Needed: the outer support for three planet pins, so that each pin is held at both ends. The motor's pinion enters the gear set through this part during assembly.

- Datum: the axis, and the face toward the planets.
- Pins: three, 10 m6, on a 56.25 mm circle. They reach 4.2 mm past the datum face and are pressed in.
- Three spacers of 12 mm on a 66 mm circle, midway between the pins, touch the datum face. An M5 countersunk screw with an 11.2 mm head clamps each one through this part.
- Pinion: 25 mm over its teeth, on the axis.
- Load: about 130 N on each pin's end at peak; 680 rpm in grease.
- Room: 88 mm across, and 9.7 mm deep to a fixed wall. No screw head may stand out.
- 30,000 a year.

With 130 N per pin the plate is hardly stressed, so plain S355 blanked on a press will do. Its thickness follows from the pins and screws. At 5 mm it covers the pins' 4.2 mm and takes the countersinks, which leave 1.85 mm of straight hole below them. The wall behind stays 4.7 mm away.

The countersinks are 11.8 mm across, so the 11.2 mm heads sit 0.3 mm below the surface. The middle hole is 28 mm and lets the pinion pass with 1.5 mm all round. An outside of 84 mm clears the room by 2 mm.

The pin holes are reamed to 9.98 mm and the screw holes countersunk in one set-up after blanking. Pins that are not parallel would tilt the planets, and a press alone does not hold such positions.

The part in CadQuery (millimetres):

```python
"""First carrier plate."""

import math
import cadquery as cq

SNUG = 0.02
CLEARANCE = {3: 3.4, 4: 4.5, 5: 5.5, 6: 6.6}
MODULE = 1.25
RING_TEETH = 72
SUN1_TEETH = 18
PLANET1_TEETH = (RING_TEETH - SUN1_TEETH) // 2
ORBIT1 = MODULE * (SUN1_TEETH + PLANET1_TEETH) / 2
CARRIER_D = 84
PLATE_T = 5
POST_PCD = 66
PIN_D = 10
PLATE1_HOLE = 28
PLATE_SINK_D = 11.8


def bolt_circle(pcd, count, start=0):
    turns = [math.radians(start + 360 * k / count) for k in range(count)]
    return [(pcd / 2 * math.cos(a), pcd / 2 * math.sin(a)) for a in turns]


PINS1 = bolt_circle(2 * ORBIT1, 3)
POSTS = bolt_circle(POST_PCD, 3, 60)
PIN_HOLE = PIN_D - SNUG
pins = PINS1
hole = PLATE1_HOLE

plate = (
    cq.Workplane("XY")
    .circle(CARRIER_D / 2)
    .circle(hole / 2)
    .pushPoints(pins)
    .circle(PIN_HOLE / 2)
    .extrude(PLATE_T)
    .faces(">Z")
    .workplane(origin=(0, 0, PLATE_T))
    .pushPoints(POSTS)
    .cskHole(CLEARANCE[5], PLATE_SINK_D, 90)
)

result = plate
```
